A hand-turned latch on an outdoor drone needs a pivot that stays free when its M3 screw is fully tight. From the bottom up, the pivot stands in a seat 7.1 mm across and 2 mm deep, passes a 2 mm plate with a 7.6 mm hole, carries the 9 mm thick latch with its 7.1 mm bore, and keeps down a wave washer of 7.3 mm bore and 12 mm outside diameter, pressed to 0.7 mm. The latch pushes sideways with up to 80 N. Seven go into each aircraft, 140 a year. Six stand in this stack; the seventh carries the battery's catch, also 9 mm thick, and stands in a plastic beam with one seat 7.3 mm across and 4 mm deep in place of seat and plate.

The screw must clamp the pivot and not the latch, so the part is a flanged sleeve that bottoms in its seat. Its length under the flange is the sum of the stack: 2 + 2 + 9 + 0.7 = 13.7 mm. That sets the washer's height however hard the screw is turned.

The outside is 7 mm, which gives 0.1 mm of play in both latch and seat, and 0.3 mm in the beam's seat. The bore is 3.2 mm for the M3 screw and leaves a 1.9 mm wall. The flange is 12 mm across, to cover the whole washer, and 0.8 mm thick. A 0.3 mm chamfer leads the lower end into its seat.

Side load is slight: 80 N over 7 × 9 mm is 1.3 MPa. Stainless 303 is chosen because it turns easily and doesn't rust where the latch rubs. The part is turned from bar and passivated.

The model, in build123d:

```python
"""Latch bush."""

from build123d import *

PLATE_T = 2
LATCH_T = 9
LATCH_BUSH_D = 7
LATCH_BUSH_SEAT = 2
LATCH_BUSH_DOWN = PLATE_T + LATCH_BUSH_SEAT
BUSH_BORE = 3.2
BUSH_FLANGE_T = 0.8
WAVE_D = 12
WAVE_GAP = 0.7


def turned(profile):
    """A solid of revolution about Z from its half section (radius, z)."""
    with BuildPart() as part:
        with BuildSketch(Plane.XZ):
            Polygon(*profile, align=None)
        revolve(axis=Axis.Z)
    return part.part


d = LATCH_BUSH_D
length = LATCH_BUSH_DOWN + LATCH_T + WAVE_GAP
flange_d = WAVE_D

result = turned([(BUSH_BORE / 2, 0), (d / 2 - 0.3, 0), (d / 2, 0.3), (d / 2, length), (flange_d / 2, length), (flange_d / 2, length + BUSH_FLANGE_T), (BUSH_BORE / 2, length + BUSH_FLANGE_T)])
```
